Frame of a prosthetic thumb's drive: it holds motor, worm and pivot in line and carries the thumb. 150 a year.

Axes: z along the worm, y across, x along the pivot. The 3 mm pivot pin is at y = -5, z = 0; the worm's axis is at y = 10.4.

- On the pivot: a wheel's bush 12.75 mm long, through bracket arms 12.4 mm over all.
- On the worm's axis: a 6 x 12 x 4.5 mm thrust bearing with its seat at z = -12.1; bushes 7 mm outside below it and 4 mm outside above z = 4.5; a motor with 7 mm pilot, flange face at z = -16.7, M1.6 screws at x = ±6, y = 5.4.
- The bracket's bosses, radius 3 mm, circle the pivot at 6.5 mm. They must stop 30 degrees below the y axis, toward the motor.
- A plastic sleeve round the motor brings 4.2 N m to the flange face. It needs fixing from three sides.

The worm thrusts with 480 N on its bearing.

Bearing seat, bushes and pivot must stay true to each other under 480 N, so I mill them in one block of 7075-T6. Two cheeks, 1.9 mm thick and 12.8 mm apart, hold the pivot and leave the bush 0.05 mm of end play. A 4.6 mm floor takes the thrust, and a 3 mm bridge at the top holds the upper bush.

The bores for pilot and both bushes are cut along one line from the motor's side. A slot 2.6 mm high, cut through the foot of both cheeks from the back, removes the cutter's corner radius, so the bearing stands flat.

Inside, two ledges rise to z = -6.25. The bosses' centres are then at -6.5 x sin 30 = -3.25, and their 3 mm radius lands exactly there.

For the sleeve a tongue of 7 x 6.5 mm runs beside the motor to z = -31. If it took the whole 4.2 N m it would bend with 4,200 / 49 = 86 MPa. Tapped holes, one M2 and two M1.6, fix the sleeve from front, back and side.

CAD program (build123d, mm):

```python
"""Thumb base: the frame that holds the motor, worm and pivot of the thumb's drive."""

import math
from typing import NamedTuple
from build123d import *

class Drive(NamedTuple):
    """A single-start worm on its spindle, and its wheel. z runs along the worm."""
    module: float  # along the worm
    teeth: int
    gaps: range  # those of the wheel's that the worm reaches
    worm_d: float  # at the pitch line
    wheel_width: float
    pin: tuple  # drive pin: diameter, length, distance from the wheel's axis
    seat: tuple  # of the worm on the spindle: diameter, flat
    journal_d: float
    thrust: tuple  # ball bearing: bore, diameter, height, ball
    floor: tuple  # of the base: top, bottom
    bridge: tuple  # of the base: bottom, top

    lead = property(lambda self: math.pi * self.module)
    pitch_r = property(lambda self: self.teeth * self.module / 2)
    wheel_r = property(lambda self: self.pitch_r + DEDENDUM * self.module)
    centres = property(lambda self: self.pitch_r + self.worm_d / 2)
    throat_r = property(lambda self: self.worm_d / 2 - self.module)
    crest_d = property(lambda self: self.worm_d + 2 * self.module)
    root_d = property(lambda self: self.worm_d - 2 * DEDENDUM * self.module)
    root_flat = property(lambda self: self.lead / 2 - 2 * DEDENDUM * self.module * FLANK + BACKLASH / 2)
    stub_d = property(lambda self: self.root_d - 0.2)
    worm_ends = property(lambda self: (self.floor[0] + self.thrust[2], self.bridge[0] - BUSH_FLANGE[1] - 0.1))
    journal_seat = property(lambda self: self.journal_d + 2 * BUSH_WALL)


FLOOR_TOP, FLOOR_BOTTOM, BRIDGE_BOTTOM, BRIDGE_TOP, DOWEL_D, DRIVE_PIN_R = -9.4, -15, 4, 7, 2, 4.15
FINGER_DRIVE = Drive(module=0.6, teeth=23, gaps=range(-7, 2), worm_d=7, wheel_width=4.5, pin=(DOWEL_D, 10, DRIVE_PIN_R), seat=(4, 1.6), journal_d=5, thrust=(4, 9, 4, 1.6),
                     floor=(FLOOR_TOP, FLOOR_BOTTOM), bridge=(BRIDGE_BOTTOM, BRIDGE_TOP))
THUMB_DRIVE = Drive(module=0.8, teeth=27, gaps=range(-4, 5), worm_d=9.2, wheel_width=6, pin=(3, 12, 6.5), seat=(5, 2.1), journal_d=6, thrust=(6, 12, 4.5, 2), floor=(-12.1, -16.7), bridge=(4.5, 7.5))
FLANK = math.tan(math.radians(20))
DEDENDUM = 1.25
BACKLASH = 0.06
WORM_Y = FINGER_DRIVE.centres
BUSH_WALL = 0.5
BUSH_FLANGE = (5.5, 0.5)
BUSH_D, LINK_EYE_D = (d + 2 * BUSH_WALL for d in (3, DOWEL_D))
BASE_GAP_HALF = 6.4  # the wheel's bush is pressed in to the wheel's middle and runs between the base's cheeks, so that the throat stays on the worm
PILOT_D = 7
PILOT_DEPTH = 1.2
MOTOR_EAR = (6, -5, 1.8)
MOTOR_TAP = 3.9
BASE_HALF, BASE_BACK, BASE_SHOULDER, BASE_BACK_HALF = 8.3, 15.7, 10.2, 3.4
BRIDGE_FRONT, LOBE_R = 7.6, 5.2
WINDOW_R = 1.6
TONGUE_HALF = 3.5
TONGUE_FRONT = -3
TONGUE_BACK = 3.5
TOE_END = -31
MODULE_SCREW_DEPTH = 5.4
SIDE_SCREW = (8.6, -12)
SIDE_SCREW_DEPTH = 3.9
MOTOR_SCREWS = [(side * MOTOR_EAR[0], WORM_Y + MOTOR_EAR[1]) for side in (1, -1)]
PIVOT_D = 3
LEAD_IN = 0.3
FLEX_RANGE = (-36, 24)
PIN_BOSS_R = 3
THUMB_BASE_BACK, THUMB_BASE_SHOULDER, THUMB_LOBE_R, THUMB_LEDGE, BEARING_SLOT = 16.4, 10.9, 4.5, (3.4, -2, 4.3), (6.8, 1.3)  # ledge: x, y0, y1; slot: y and radius of its end
THUMB_SCREW_Z = -14.4
THUMB_PIVOT = WORM_Y - THUMB_DRIVE.centres
THUMB_LEDGE_TOP = -THUMB_DRIVE.pin[2] * math.sin(math.radians((FLEX_RANGE[1] - FLEX_RANGE[0]) / 2)) - PIN_BOSS_R  # the bracket's bosses land here when the thumb is open


def belt(circles):
    """The face inside a belt laid anticlockwise round circles (u, v, r); a negative r lies outside it, and none is a corner."""
    circles = [(*c, 0)[:3] for c in circles]
    spot = lambda c, a: Vector(c[0] + c[2] * math.sin(a), c[1] - c[2] * math.cos(a))
    pairs = list(zip(circles, circles[1:] + circles[:1]))
    ways = [math.atan2(b[1] - a[1], b[0] - a[0]) + math.asin((a[2] - b[2]) / math.dist(a[:2], b[:2])) for a, b in pairs]
    edges = []
    for (a, b), here, then in zip(pairs, ways, ways[1:] + ways[:1]):
        edges.append(Edge.make_line(spot(a, here), spot(b, here)))
        if b[2]:
            sweep = (then - here) % math.tau if b[2] > 0 else -((here - then) % math.tau)
            edges.append(Edge.make_three_point_arc(spot(b, here), spot(b, here + sweep / 2), spot(b, then)))
    return Face(Wire(edges))


def rounded(corners):
    """The face of an anticlockwise polygon whose corners (u, v, r) are rounded."""
    circles = []
    for a, b, c in zip(corners[-1:] + corners, corners, corners[1:] + corners[:1]):
        p, q = (Vector(*a[:2]) - Vector(*b[:2])).normalized(), (Vector(*c[:2]) - Vector(*b[:2])).normalized()
        r = b[2] if len(b) > 2 else 0
        centre = Vector(*b[:2]) + ((p + q).normalized() * r / math.sin(math.radians(p.get_angle(q)) / 2) if r else Vector())
        circles.append((centre.X, centre.Y, math.copysign(r, q.cross(p).Z)))
    return belt(circles)


def across(face, x0, x1):
    """A side sketch (y, z) as a solid from x0 to x1."""
    return Solid.extrude(Plane.YZ.offset(x0) * face, (x1 - x0, 0, 0))


def through(face, y0, y1):
    """A front sketch (x, z) as a solid from y0 to y1."""
    return Solid.extrude(Plane.XZ.offset(-y0) * face, (0, y1 - y0, 0))


def block(x0, x1, y0, y1, z0, z1):
    return Solid.make_box(x1 - x0, y1 - y0, z1 - z0, Plane((x0, y0, z0)))


def rod(d, start, along, length):
    return Solid.make_cylinder(d / 2, length, Plane(start, z_dir=along))


def bore(d, start, along, length):
    """A hole with a lead-in at its mouth."""
    return rod(d, start, along, length).fuse(Solid.make_cone(d / 2 + LEAD_IN, d / 2, LEAD_IN, Plane(start, z_dir=along)))


def base_plan(play=0, shoulder=BASE_SHOULDER, back=BASE_BACK):
    half, front = BASE_HALF + play, -LOBE_R - 5
    return rounded([(-half, front), (half, front), (half, shoulder + play), (BASE_BACK_HALF + play, back + play), (-BASE_BACK_HALF - play, back + play), (-half, shoulder + play)])


def motor_seat(drive):
    """The holes for the gearhead's pilot, for both bushes in line with it, and for the motor's screws."""
    top, bottom = drive.floor
    bushes = (rod(d, (0, WORM_Y, bottom), (0, 0, 1), end - bottom) for d, end in ((drive.journal_seat, top + 1), (BUSH_D, 12)))
    return [bore(PILOT_D, (0, WORM_Y, bottom), (0, 0, 1), PILOT_DEPTH), *bushes, *(rod(1.6, (*spot, bottom), (0, 0, 1), MOTOR_TAP) for spot in MOTOR_SCREWS)]


def thumb_cheek():
    bottom, top = THUMB_DRIVE.floor[1], THUMB_DRIVE.bridge[1]
    return belt([(1, bottom), (THUMB_BASE_BACK, bottom), (THUMB_BASE_BACK, THUMB_DRIVE.bridge[0]), (THUMB_BASE_BACK - 3, top), (LOBE_R, top), (THUMB_PIVOT, 0, THUMB_LOBE_R)])


(floor, bottom), (under, top), (ledge, front, back), (slot_end, slot_r) = THUMB_DRIVE.floor, THUMB_DRIVE.bridge, THUMB_LEDGE, BEARING_SLOT
half, corner = BASE_GAP_HALF, WINDOW_R - 0.05
gap = lambda *side: rounded([*side, *((-x, *rest) for x, *rest in side[::-1])])
with BuildPart() as base:
    extrude(Plane.YZ * thumb_cheek(), amount=BASE_HALF, both=True)
    extrude(base_plan(0, THUMB_BASE_SHOULDER, THUMB_BASE_BACK), amount=20, both=True, mode=Mode.INTERSECT)
    add(through(gap((half, floor, corner), (half, 10)), -10, front), mode=Mode.SUBTRACT)
    add(through(gap((ledge, floor, corner), (ledge, THUMB_LEDGE_TOP), (half, THUMB_LEDGE_TOP), (half, 10)), front, back), mode=Mode.SUBTRACT)
    add(through(gap((half, floor, corner), (half, 10)), back, BRIDGE_FRONT), mode=Mode.SUBTRACT)
    add(through(gap((half, floor, corner), (half, under, corner)), BRIDGE_FRONT, 20), mode=Mode.SUBTRACT)
    add(across(belt([(slot_end, floor + slot_r, slot_r), (20, floor + slot_r, slot_r)]), -10, 10), mode=Mode.SUBTRACT)  # it leaves the thrust bearing a flat seat
    add(block(-TONGUE_HALF, TONGUE_HALF, TONGUE_FRONT, TONGUE_BACK, TOE_END, floor))
    add([bore(PIVOT_D, (BASE_HALF, THUMB_PIVOT, 0), (-1, 0, 0), 20), *motor_seat(THUMB_DRIVE)], mode=Mode.SUBTRACT)
    add(rod(2, (0, TONGUE_FRONT, THUMB_SCREW_Z), (0, 1, 0), MODULE_SCREW_DEPTH), mode=Mode.SUBTRACT)
    add(rod(1.6, (0, THUMB_BASE_BACK, THUMB_SCREW_Z), (0, -1, 0), THUMB_BASE_BACK - WORM_Y), mode=Mode.SUBTRACT)
    add(rod(1.6, (BASE_HALF, SIDE_SCREW[0], THUMB_SCREW_Z), (-1, 0, 0), SIDE_SCREW_DEPTH), mode=Mode.SUBTRACT)

result = base.part
```
